Once the wires lie in a stator slot, something must close the slot towards the rotor and keep copper away from the teeth. Design that closure.

Distances are from the motor's axis. The slot is already lined at its flanks and floor. Inside the lining it is 3.4 mm wide at 28.5 mm and 5.1 mm wide at 35 mm. At 28.5 mm the tooth tips form a ledge with a 2 mm gap between them; nothing may pass through the gap, since the rotor turns just beyond it. The core is 55 mm long and its lining 59 mm.

The closure is drawn in along the slot together with the wires, then varnished. It sees 230 V to the steel and up to 155 °C. There are 24 slots in a motor and 20,000 motors a year.

A flat strip would only butt against the lining's edges, and a wire could find the joint. So the wedge is a U with its round back towards the tooth tips and its legs running outward inside the lining, up to 33 mm from the axis. Each leg laps the lining by 2.8 mm, and pressure from the wires holds the lap shut.

Aramid paper of 0.25 mm stands the heat and the drawing-in. It is cut to a strip and formed hot, which gives the legs the same slope as the slot's flanks. The curved back bridges the 2 mm gap and stays behind 28.5 mm, clear of the rotor.

At 59 mm it is as long as the lining, so the insulation ends in one ring round each slot's mouth.

CAD program (build123d, mm):

```python
"""Slot wedge."""

from math import pi, sin
from build123d import *

STACK = 55
SLOTS = 24
SLOT_IN = 28.5
SLOT_CENTRE = 35.5
TOOTH = 3.6
LINER = 0.25
CUFF = 2


def pear(count, tooth, centres):
    """A slot with round ends between parallel teeth."""
    flank = 90 + 180 / count
    with BuildSketch() as slot:
        with BuildLine():
            foot, head = (CenterArc((r, 0), r * sin(pi / count) - tooth / 2, flank, arc) for r, arc in zip(centres, (360 - 2 * flank, -2 * flank)))
            Line(foot @ 0, head @ 0)
            Line(foot @ 1, head @ 1)
        make_face()
    return slot.sketch


WEDGE_CENTRE, WEDGE_END = (SLOT_IN - TOOTH / 2 - LINER) / (1 - sin(pi / SLOTS)), 33

outside, inside = (pear(SLOTS, TOOTH + 2 * layers * LINER, (WEDGE_CENTRE, SLOT_CENTRE)) for layers in (1, 2))
with BuildPart() as wedge:
    with BuildSketch():
        add(outside)
        add(inside, mode=Mode.SUBTRACT)
        Rectangle(2 * WEDGE_END, 10, mode=Mode.INTERSECT)
    extrude(amount=STACK / 2 + CUFF, both=True)

result = wedge.part
```
